We need a cover over a small optical encoder. z = 0 is the motor's rear face, y points up from the axis.

The base ends at z = 2: 30.6 mm wide, round about the axis below, top at y = 30.5 with R6.5 corners. A guiding lip stands 1.65 mm inside that outline, up to z = 3. Inside turn a disc of 25.4 mm at z = 7.5 and a shaft ending at z = 13.

The module's top is at z = 14.8. Two M2.5 × 16 countersunk screws at x = ±10.4, y = 18 go through it into inserts between z = 0.6 and 4.6, and the cover must clamp it.

Five pins at z = 12.7 point up and end at y = 28. Their plug, 13.4 × 3.3 mm, slides down over them, with a latch on the motor's side, 3.95 mm from its middle and starting 0.5 mm behind the plug's end. It must not reach the pins the wrong way round. A shroud on the base, 14 mm wide at its foot, stands in front from y = 24.5, up to z = 11 with 1° of draft. 65 C; 20,000 a year.

The awkward demand is the plug that may be turned over. Its latch then faces the cover, so the roof runs out to y = 28.7 and stops the latch just before the plug meets the pins at 28. The right way round, the plug passes underneath. Two ribs under the roof guide it with 0.15 mm of play.

The cover is moulded in PBT-GF30 with 1.5 mm walls and 1° of draft. Its rim sits 0.15 mm above the base, so the screws press on the module and not on the rim. Two pads of 4.6 mm reach down from the roof to the module's top at 14.8 mm and pass on that force.

The outside ends at z = 17, which gives the shaft's tip 2.5 mm and leaves the screws 3.6 mm in their inserts. Countersinks of 5.6 mm take the heads flush. The wall is open at the top for the shroud and plug, and the core forms that opening without a slide.

CAD program (build123d, mm):

```python
"""Encoder cover."""

from math import dist, radians, tan
from build123d import *

EDGE = 0.2
CASE_W, CASE_TOP, CASE_R, CASE_L, CASE_EDGE = 30.6, 30.5, 6.5, 17, 0.8
BASE_T, SEAM, CASE_WALL, CASE_DRAFT = 2, 0.15, 1.5, 1
SHROUD_FOOT = 24.5
LATCH_NOTCH, SLOT_DRAFT, COVER_PAD_D, PLASTIC_R = 28.7, 2.5, 4.6, 0.4
GUIDE_PITCH, GUIDE_W, GUIDE_RAMP = 9, 1, 1.4
POST_PITCH = 20.8
POST_Y = 18
POST_H = 4.6
COVER_HOLE_D = 2.7
COVER_SINK_D = 5.6
MODULE_OUT = 21.5
MODULE_T = 10.2
PIN_Z = 12.7
SOCKET_W = 13.4
SOCKET_T = 3.3
UP = (Align.CENTER, Align.CENTER, Align.MIN)


def outline(points, plane=Plane.XY):
    """A face through points (x, y) or (x, y, corner radius)."""
    if sum(a[0] * b[1] - b[0] * a[1] for a, b in zip(points, points[1:] + points[:1])) < 0:
        points = points[::-1]
    with BuildSketch() as sketch:
        Polygon(*[p[:2] for p in points], align=None)
        for radius in sorted({p[2] for p in points if p[2:]}):
            corners = [p[:2] for p in points if p[2:] == (radius,)]
            fillet([v for v in sketch.vertices() if any(dist((v.X, v.Y), c) < 1e-6 for c in corners)], radius)
    return plane * sketch.sketch


def level(z):
    return Plane.XY.offset(z)


def lean(height, angle):
    return height * tan(radians(angle))


def case_outline(inset=0, z=0):
    """The encoder's outline: round about the shaft, square with round corners at the plug."""
    half, top, radius = CASE_W / 2 - inset, CASE_TOP - inset, CASE_R - inset
    with BuildSketch() as sketch:
        with BuildLine():
            FilletPolyline((half, 0), (half, top), (-half, top), (-half, 0), radius=radius)
            ThreePointArc((-half, 0), (0, -half), (half, 0))
        make_face()
    return level(z) * sketch.sketch


def span(half_w, y0, y1):
    return [(-half_w, y0), (half_w, y0), (half_w, y1), (-half_w, y1)]


def cover_room():
    """The cover's hollow and its opening for the shroud and the plug, with two pads that press on the module and two ribs that guide the plug.

    The roof reaches past the module's pins, so that a plug turned over stops on its latch before it touches them."""
    rim, roof, pad, guide = BASE_T + SEAM, CASE_L - CASE_WALL, COVER_PAD_D / 2, PIN_Z + SOCKET_T / 2 + SEAM
    edge = LATCH_NOTCH - lean(CASE_WALL, SLOT_DRAFT)
    flare = lambda z: lean(guide - z, SLOT_DRAFT)
    opening = lambda inner, z: outline(span(SOCKET_W / 2 + SEAM + flare(z), inner, CASE_TOP + EDGE + flare(z)), level(z))
    rib = [(MODULE_OUT + 1, roof), (MODULE_OUT + 1 + EDGE, guide), (edge - GUIDE_RAMP, guide), (edge, roof)]
    with BuildPart() as room:
        loft([case_outline(CASE_WALL + lean(z - rim, CASE_DRAFT), z) for z in (rim, roof)], ruled=True)
        with Locations((0, POST_Y, POST_H + MODULE_T)), GridLocations(POST_PITCH, 1, 2, 1):
            Cylinder(pad, roof - POST_H - MODULE_T, align=UP, mode=Mode.SUBTRACT)
        fillet(room.faces().sort_by(Axis.Z)[-1].edges(), PLASTIC_R)
        loft([opening(SHROUD_FOOT, rim), opening(SHROUD_FOOT, roof)], ruled=True)
        loft([opening(edge, roof), opening(LATCH_NOTCH, CASE_L)], ruled=True)
        for side in (-1, 1):
            extrude(outline(rib, Plane.YZ.offset(side * GUIDE_PITCH / 2)), GUIDE_W / 2, both=True, mode=Mode.SUBTRACT)
    return room.part


rim = BASE_T + SEAM
with BuildPart() as cover:
    loft([case_outline(lean(z - rim, CASE_DRAFT), z) for z in (rim, CASE_L)], ruled=True)
    fillet(cover.faces().sort_by(Axis.Z)[-1].edges(), CASE_EDGE)
    add(cover_room(), mode=Mode.SUBTRACT)
    with Locations((0, POST_Y, CASE_L)), GridLocations(POST_PITCH, 1, 2, 1):
        CounterSinkHole(COVER_HOLE_D / 2, COVER_SINK_D / 2, CASE_L - POST_H - MODULE_T, 90)

result = cover.part
```
